We need the top plate of a drone's centre frame, 40 a year. A second plate lies 60 mm below. Positions are from the centre, y forward.

In all four quarters:
- arm root: M5 at (139, 270), (162, 242), (166, 292), (188, 264); 6 mm dowels at (152, 281), (175, 253)
- frame posts: M4 at (212, 55), (60, 293)

On top:
- battery posts: M5 at (0, -230), (0, -100)
- cover posts: M4 at (±140, -205), (±160, 96), (±90, 215)
- gel mounts: M4 at (±46, 158), (±46, 222)
- bus board: M3 at (±70, 78), (±70, 114)
- modules, screwed from above: M3 at (123, 155), (207, 155), (-129, 155), (-201, 155), (±164, 0), (±216, 0), (±114, -140), (±186, -140)

Hands must reach plugs below, round (±90, ±48), and a key the screws at (±36, 83). Cables pass up through the plate at (±195, -90), at y = 266 from x = -14 to 16, and in the middle within ±56 by ±42 mm. Each root brings 363 N m of bending, shared by both plates. The cover leaves ±232 by ±315 mm, corners cut.

The two plates take each root's bending as a push and a pull 63 mm apart: 363 / 0.063 = 5.8 kN, or 2.9 kN a dowel. In 3 mm of plate that presses with 2,900 / (6 × 3) = 161 MPa, which 7075-T6 bears well. The plate is flat, so it is laser-cut. The dowel holes come last, reamed through plate and roots together, because separate drilling wouldn't share the load. The plate's holes are then opened to 6 H7, so that it lifts off the dowels pressed into the roots; plates and roots stay one set.

The outline is 450 × 610 mm with cut corners. Windows with 8 mm corners take out roughly 0.7 kg. The three across the middle also let a hand to the plugs, and two 8 mm holes pass the key. Modules screw into M3 threads in the plate, so they come off from above.

The bus board's two front holes set the place of the windows at (±96, 150). With these at ±92, their inner edges would run through the holes, and the standoffs would bear on half a face. 4 mm further out, the edges leave 2.3 mm of metal beside each hole and clear the standoffs, which are 5.5 mm across flats. That leaves 3.5 mm of metal beside the module thread at (123, 155).

The part in build123d (millimetres):

```python
"""Upper plate."""

from build123d import *

ARM_Z = 630
MOTOR_XY = 707
ARM_ANGLE = 39
ARM_L = 600  # fold face to rotor axis
CLEAR = {3: 3.4, 4: 4.5, 5: 5.5, 6: 6.6, 8: 8.4}
PLATE_T = 3
PLATE_CORNERS = [(225, 238), (170, 305)]
FRAME_POSTS = [(x * a, y * b) for x, y in ((212, 55), (60, 293)) for a in (-1, 1) for b in (-1, 1)]
UPPER_WINDOWS = [(0, 0, 130, 96), (0, 262, 90, 40), (0, 190, 44, 64)] + [(s * x, y, width, length) for s in (-1, 1) for x, y, width, length in (
    (52, -165, 66, 180), (121, 0, 62, 170), (150, -142, 46, 84), (196, -90, 24, 24), (96, 150, 44, 90), (165, 155, 50, 56))]  # x, y, width, length; those at y = 0 let a hand to the plugs, and those at x = 96 clear the bus board's standoffs
WINDOW_R, KEY_HOLE = 8, 8
ROOT_SCREWS = [(x, y) for x in (-116, -82) for y in (-18, 18)]
ROOT_DOWELS, ROOT_DOWEL = [(-99, -18), (-99, 18)], (6, 12)  # they carry the arm's moment into the plates, 3 kN each
AZIMUTH = {"front right": (-30, -32), "front left": (-25, 47), "rear left": (96, 116), "rear right": (-8, -55)}  # rotor angles; only the arms' names are used here
MAIN_POSTS, NOSE_POSTS = [(s * x, y) for s in (-1, 1) for x, y in ((140, -205), (160, 96))], [(-90, 215), (90, 215)]
BOARD_Y = 48
BOARD_SCREWS = [(x, y) for x in (-36, 36) for y in (-35, 35)]
BATTERY_Y = -165
BATTERY_POSTS = (-65, 65)
BUFFER_XY = (46, 32)
AVIONICS_Y = 190
BUS_Y = 96
BUS_SCREWS = [(x, y) for x in (-70, 70) for y in (-18, 18)]
MODULES = {"Radio": ((72, 56, 24), [(165, 155)]), "Satellite receiver": ((60, 44, 16), [(-165, 155)]), "Regulator": ((40, 64, 18), [(-190, 0), (190, 0)]), "Battery switch": ((60, 94, 30), [(-150, -140), (150, -140)])}
MODULE_EAR = 6
HIGH = (Align.CENTER, Align.CENTER, Align.MAX)
QUARTERS = [(1, 1), (-1, 1), (-1, -1), (1, -1)]
ARMS = dict(zip(AZIMUTH, (ARM_ANGLE, 180 - ARM_ANGLE, 180 + ARM_ANGLE, -ARM_ANGLE)))
PODS = {arm: Pos(a * MOTOR_XY, b * MOTOR_XY, ARM_Z) * Rot(0, 0, ARMS[arm]) for arm, (a, b) in zip(ARMS, QUARTERS)}
FOLDS = {arm: pod * Pos(-ARM_L, 0, 0) for arm, pod in PODS.items()}
ROOT_HOLES, DOWEL_HOLES = ([tuple((fold * Pos(x, y)).position)[:2] for fold in FOLDS.values() for x, y in points] for points in (ROOT_SCREWS, ROOT_DOWELS))
BOARD_HOLES = [(x, y + side * BOARD_Y) for side in (-1, 1) for x, y in BOARD_SCREWS]
BUFFER_HOLES = [(a * BUFFER_XY[0], AVIONICS_Y + b * BUFFER_XY[1]) for a, b in QUARTERS]
MODULE_HOLES = [(x + side * (size[0] / 2 + MODULE_EAR), y) for size, places in MODULES.values() for x, y in places for side in (-1, 1)]
BUS_HOLES = [(x, BUS_Y + y) for x, y in BUS_SCREWS]


def drilled(d, depth):
    """A hole down from each of the current locations."""
    Cylinder(d / 2, depth, align=HIGH, mode=Mode.SUBTRACT)


def holes(points, d):
    with Locations(*points):
        Circle(d / 2, mode=Mode.SUBTRACT)


def windows(rows):
    for x, y, width, length in rows:
        with Locations((x, y)):
            RectangleRounded(width, length, WINDOW_R, mode=Mode.SUBTRACT)


def mirrored(corners):
    """A whole outline from the corners of its first quarter."""
    half = corners + [(-x, y) for x, y in corners[::-1] if x]
    return half + [(-x, -y) for x, y in half]


def upper_plate_flat():
    with BuildSketch() as flat:
        Polygon(*mirrored(PLATE_CORNERS), align=None)
        fillet(flat.vertices(), WINDOW_R)
        windows(UPPER_WINDOWS)
        holes(ROOT_HOLES + [(0, BATTERY_Y + y) for y in BATTERY_POSTS], CLEAR[5])
        holes(FRAME_POSTS + MAIN_POSTS + NOSE_POSTS + BUFFER_HOLES, CLEAR[4])
        holes(BUS_HOLES, CLEAR[3])
        holes([(x, y) for x, y in BOARD_HOLES if y > BOARD_Y], KEY_HOLE)  # for a key to the front board's screws
    return flat.sketch


with BuildPart() as plate:
    extrude(upper_plate_flat(), PLATE_T)
    with Locations(*[(x, y, PLATE_T) for x, y in MODULE_HOLES]):
        drilled(3, PLATE_T)
    with Locations(*[(x, y, PLATE_T) for x, y in DOWEL_HOLES]):
        drilled(ROOT_DOWEL[0], PLATE_T)

result = plate.part
```
